Each prosthetic hand has two removable battery packs, 600 cases a year, and the wearer must release one with a single hand at about 8 N. The case goes into a pocket 27.6 by 15.5 mm and 46.5 mm deep, whose two skin-side edges are bevelled by 3 mm; from the pocket's foot, a latch window of 7.5 by 2.6 mm lies 43 mm up in the skin-side wall, with a sloping relief for the barb's ramp, 6.1 mm wide, that runs into it from 40 mm up, and a thumb opening 17 mm wide begins 22.5 mm up in the opposite wall and runs out at the mouth. It holds a lithium-polymer pouch cell of 25 by 8 by 40 mm that may swell by a tenth and mustn't meet an edge, and a 1 mm board with two 2.2 mm holes, 6.6 mm to either side and 4.9 mm skinward of the middle, closes its foot.

A latch that bends and a thin closed shell can be one piece in sintered PA12, if it is built lying so that the latch bends along the layers.

The outside is 27.2 by 15.1 mm, bevelled like the pocket, with 0.9 mm walls, which thin to 0.65 mm along the well's two long rounded edges. The cell has 9.5 mm of depth: 8 mm, 0.8 mm to swell, and the rest for adhesive and spare.

The latch lies in a well outside the shell, so the cell stays closed in, and the well's inner edges are rounded to 1.5 mm. The latch is 9.5 mm wide, 2 mm thick and 20.5 mm long, and stands 4.5 mm out of the pocket for the finger. Its 1.2 mm barb must move 1 mm to let go. At about 1700 MPa stiffness that takes some 8 N near the tab's end, and 8 × 20/6.3 = 25 MPa at the root. A 20° ramp lets the pack click in.

Two pegs locate the board on the rim. Three ribs, 0.5 mm high, give the thumb a grip in its opening.

CAD program (CadQuery, mm):

```python
"""Pack case. A closed shell; the latch lies in a well outside it, and takes 8 N on its tab to let go.
The pocket's foot lies at z = 35.5, its mouth is up, and y points away from the skin."""

import math
import cadquery as cq

SLIDE = 0.2
BOARD_T = 1
POD_Z = (23, 82)
POD_CROWN = 120
POCKET_X = (4, 31.6)
POCKET_Y = (1.5, 17)
PACK_Z = 35.5
PACK_WALL = 0.9
PACK_KEY = 3
PACK_ROOF = 80
LATCH_W, LATCH_T, LATCH_ROOT, LATCH_TOP, LATCH_SLOT, LATCH_Z = 9.5, 2, 66, 86.5, (7.5, 2.6), 78.5
BARB, BARB_W, BARB_RAMP, LATCH_ROOM, LATCH_SIDE = 1.2, 5.3, 20, 1.8, 0.6
PACK_PEGS = [(-6.6, -4.9), (6.6, -4.9)]
WELL_EDGE = 1.5  # the cell has 9.5 between the case's back and the latch's well: 8, a tenth to swell, 0.2 for its adhesive and 0.5 to spare


def both(width, middle=0):
    return middle - width / 2, middle + width / 2


def grown(span, by):
    return span[0] - by, span[1] + by


def slab(x, y, z):
    """A block between three spans."""
    return cq.Workplane("XY", origin=(x[0], y[0], z[0])).box(x[1] - x[0], y[1] - y[0], z[1] - z[0], centered=False)


PACK_MID = sum(POCKET_Y) / 2


def pack_section(less, z):
    """The pocket, or what lies in it. Its two bevels let the pack in one way round only."""
    (x0, x1), (y0, y1) = both(POCKET_X[1] - POCKET_X[0] - 2 * less), grown(POCKET_Y, -less)
    key, corner = PACK_KEY - less * math.tan(math.radians(22.5)) * math.sqrt(2), max(1.7 - less, 0.5)
    return (
        cq.Workplane("XY", origin=(0, 0, z[0]))
        .polyline([(x0, y0 + key), (x0 + key, y0), (x1 - key, y0), (x1, y0 + key), (x1, y1), (x0, y1)])
        .close()
        .extrude(z[1] - z[0])
        .edges("|Z and >Y")
        .fillet(corner)
    )


def crown(middle):
    """The curve of the pocket's mouth, which the case's end shares."""
    return cq.Workplane("XZ").center(middle, POD_Z[1] - POD_CROWN).circle(POD_CROWN).extrude(20, both=True)


def barb():
    """The latch's catch and its ramp, in y and z."""
    front, catch = POCKET_Y[0] + SLIDE, LATCH_Z + LATCH_SLOT[1] / 2 - 2 * SLIDE
    return (
        cq.Workplane("YZ")
        .polyline([
            (front, catch),
            (front - BARB, catch),
            (front - BARB, catch - 0.4),
            (front, catch - 0.4 - BARB / math.tan(math.radians(BARB_RAMP))),
        ])
        .close()
        .extrude(BARB_W / 2, both=True)
    )


PACK_Y = grown(POCKET_Y, -SLIDE)


def latch_well(x, y):
    """The block round the latch, with no edge toward the cell."""
    return slab(x, y, (LATCH_ROOT - 5, POD_Z[1])).faces(">Y").edges("not >Z").fillet(WELL_EDGE)


front, rim = PACK_Y[0], PACK_Z + BOARD_T
well_x, well_y = both(LATCH_W + 2 * LATCH_SIDE), (front, front + LATCH_T + LATCH_ROOM)
latch = slab(both(LATCH_W), (front, front + LATCH_T), (LATCH_ROOT, LATCH_TOP)).edges("|Y and >Z").fillet(1)

case = (
    pack_section(SLIDE, (rim, POD_Z[1]))
    .cut(pack_section(SLIDE + PACK_WALL, (rim, PACK_ROOF)))
    .union(latch_well(grown(well_x, PACK_WALL), (front, well_y[1] + PACK_WALL)))
    .intersect(crown(0))
    .cut(slab(well_x, well_y, (LATCH_ROOT, POD_Z[1])))
    .union(latch)
    .union(barb())
)
for x, y in PACK_PEGS:  # the board is bonded on the rim, over two pegs
    case = case.union(slab(both(3.4, x), (front, PACK_MID + y + 1.5), (rim, rim + 3)))
    peg = cq.Workplane("XY", origin=(x, PACK_MID + y, PACK_Z + 0.1)).circle(1).extrude(BOARD_T - 0.1)
    case = case.union(peg)
for z in (68, 71, 74):  # grip ribs, sunk in the holder's window
    case = case.union(slab(both(12), (PACK_Y[1], PACK_Y[1] + 0.5), both(1.2, z)))

result = case
```
